- Connects a pull wire to the heel lever of an ankle aid.
- Datum: the lever's inner face at the centre of its mounting hole; z away from the lever, x up along the lever's face.
- Lever: 4 mm aluminium, 25 mm deep. The hole is 10 mm with one flat, 4.5 mm from the centre toward -x. It sits 4 mm above the middle of the lever's depth, so the lever's upper edge is at x = 8.5.
- The wire ends in a 3 mm thick eye, rounded to 5 mm radius about a 5 mm clevis pin. From 7.5 to 15 mm from the pin, its neck is 5 mm wide. The pin lies across the lever, at z = 12. From x, the eye swings about 5 degrees away from the lever and 40 degrees toward it.
- Outside the lever: a 1.6 mm washer and an M6 × 8 button screw.
- Pull: 380 N, along the eye, at every step.
- The shoe's heel begins at about z = 25.
- Rain and grit. 120 a year.

The anchor is a short clevis. It is turned from 303 stainless, which stands rain and the rubbing of pin and eye, and then slotted and cross-drilled.

The body is 14 mm across and 17 mm long. A 3.4 mm slot takes the 3 mm eye and is open on both sides, so the eye can swing. It starts 2.5 mm above the lever, which leaves 4.5 mm under the eye's rounded end. The pin hole is 5.1 mm.

A 9.8 mm spigot enters the lever. Its flat fixes the slot's direction, so the wire cannot twist the anchor. The spigot is 3.7 mm long in a 4 mm lever; the screw therefore clamps the lever between washer and shoulder.

The 380 N acts 12 mm from the face, a moment of 4.6 N m. On the shoulder's 7 mm radius this pulls the M6 screw with about 650 N, which it holds easily.

The model, in FreeCAD:

```python
"""Wire anchor."""

import FreeCAD as App
import Part
from FreeCAD import Vector

PITCH = {2: 0.4, 2.5: 0.45, 3: 0.5, 4: 0.7, 5: 0.8, 6: 1}
LEAD_IN = 0.3
LEVER_T = 4
ANCHOR_D, ANCHOR_LENGTH, ANCHOR_SPIGOT, ANCHOR_FLAT, ANCHOR_THREAD = 14, 17, 10, 4.5, 7.8  # body, on the lever's inner face; the lever's hole and its flat; depth of thread
ANCHOR_PIN, ANCHOR_SLOT, ANCHOR_ROOT = 12, 3.4, 2.5  # clevis for an ISO 2341 pin of 5 mm
CLEVIS_D = 5


def tapped(size, depth, origin, direction):
    """Blind tapped hole from origin along direction: the thread, then the tap drill's run-on."""
    thread = Part.makeCylinder(size / 2, depth, origin, direction)
    drill = Part.makeCylinder((size - PITCH[size]) / 2, depth + 2 * PITCH[size], origin, direction)
    return thread.fuse(drill).removeSplitter()


SPIGOT_D, SPIGOT_FLAT, SPIGOT_LENGTH, ANCHOR_CHAMFER, CLEVIS_BORE = ANCHOR_SPIGOT - 0.2, ANCHOR_FLAT - 0.1, LEVER_T - 0.3, 0.5, CLEVIS_D + 0.1

body = Part.makeCylinder(ANCHOR_D / 2, ANCHOR_LENGTH)
body = body.makeChamfer(ANCHOR_CHAMFER, [e for e in body.Edges if e.CenterOfMass.z > ANCHOR_LENGTH - 0.01])

spigot = Part.makeCylinder(SPIGOT_D / 2, SPIGOT_LENGTH, Vector(0, 0, -SPIGOT_LENGTH))
spigot = spigot.makeChamfer(LEAD_IN, [e for e in spigot.Edges if e.CenterOfMass.z < -SPIGOT_LENGTH + 0.01])
flat = Part.makeBox(ANCHOR_D, ANCHOR_D, SPIGOT_LENGTH, Vector(-SPIGOT_FLAT - ANCHOR_D, -ANCHOR_D / 2, -SPIGOT_LENGTH))
spigot = spigot.cut(flat)  # clocks the slot

anchor = body.fuse(spigot).removeSplitter()
anchor = anchor.cut(tapped(6, ANCHOR_THREAD, Vector(0, 0, -SPIGOT_LENGTH), Vector(0, 0, 1)))

slot = Part.makeBox(2 * ANCHOR_D, ANCHOR_SLOT, ANCHOR_LENGTH, Vector(-ANCHOR_D, -ANCHOR_SLOT / 2, ANCHOR_ROOT))
anchor = anchor.cut(slot)

bore = Part.makeCylinder(CLEVIS_BORE / 2, 2 * ANCHOR_D, Vector(0, -ANCHOR_D, ANCHOR_PIN), Vector(0, 1, 0))
anchor = anchor.cut(bore)

result = anchor.removeSplitter()
Part.show(result)
```
